Design the hub of the front idler wheel for a rubber-tracked machine of about 1.2 t. We need 400 a year.

Take the middle of the wheel's width as datum. Two steel discs, 276 mm in diameter and 30 mm thick together, sit centred on it and are bored 90.4 mm. The hub turns on a fixed axle through two 6205 bearings (25 x 52 x 15), whose inner faces lie 16 mm either side of the datum. Outside each bearing goes a shaft seal of 32 x 52 x 7. The yoke arms that hold the axle stand 86 mm apart, and the hub must not touch them.

The track can pull on the wheel with 10.7 kN, and side forces reach 3 kN. It runs in mud, water and concrete dust.

The discs have to be joined to the hub for good, so I choose S355, which welds without preheating, and turn it from bar. The outside is 90 mm, which slips into the discs with 0.4 mm to spare. At 80 mm long it clears each yoke arm by 3 mm.

The load is fixed in direction while the hub turns, so the outer rings would creep in a loose seat. Both seats are bored to 51.976 mm, which grips the 52 mm rings. Each is 24 mm deep: 15 for the bearing, 7 for the seal and 2 to spare, with the seal in the same bore. Behind them the bore steps in to 45 mm. That leaves a shoulder 3.5 mm high, which passes side forces to the bearing.

The pull puts 5.4 kN on each bearing, under the 6205's static rating of 7.8; 3 kN sideways at the rim adds about 8.8 kN to one of them, which takes it to 14.2, or 1.8 times that rating. Hard side knocks would thus dent the races of a 6205. So I ask the designer of the wheel's bearings for cylindrical roller bearings NJ 205 instead, which measure the same 25 x 52 x 15 and have a static rating of about 27 kN, 1.9 times that load. The lips of their inner rings face outward, to take the side forces: 3 kN in a knock, though only about 1.7 kN for long. They come without seals or grease, so they and the room between them are packed with grease at assembly, and the shaft seals alone keep the mud out. The hub's seats and shoulders suit them, and the bearings' life is to be tested in mud. A wall of 19 mm separates the disc welds from the seats. The welds can still pull the bore by some hundredths, which is more than the grip allows, so both seats are bored to size only after welding. The seats stay free of paint.

The part in CadQuery (millimetres):

```python
"""Idler hub."""

import cadquery as cq

IDLER_HUB_D = 90
IDLER_HUB_L = 80
BEARING_D = 52
BEARING_W = 15
BEARING_GRIP = 0.012
BEARING_SINK = 9


def flipped(facet):
    return [(x, -z) for x, z in facet]


def profile(corners):
    """Half section (radius, z) of a turned piece."""
    return cq.Workplane("XZ").polyline(corners).close()


length = IDLER_HUB_L
rim = [(IDLER_HUB_D / 2, IDLER_HUB_L / 2 - 1), (IDLER_HUB_D / 2 - 1, IDLER_HUB_L / 2)]

r, end = BEARING_D / 2 - BEARING_GRIP, length / 2
half = [*rim, (r + 0.6, end), (r, end - 0.6), (r, end - BEARING_W - BEARING_SINK), (r - 3.5, end - BEARING_W - BEARING_SINK)]

result = profile(half + flipped(half)[::-1]).revolve(360, (0, 0, 0), (0, 1, 0))
```
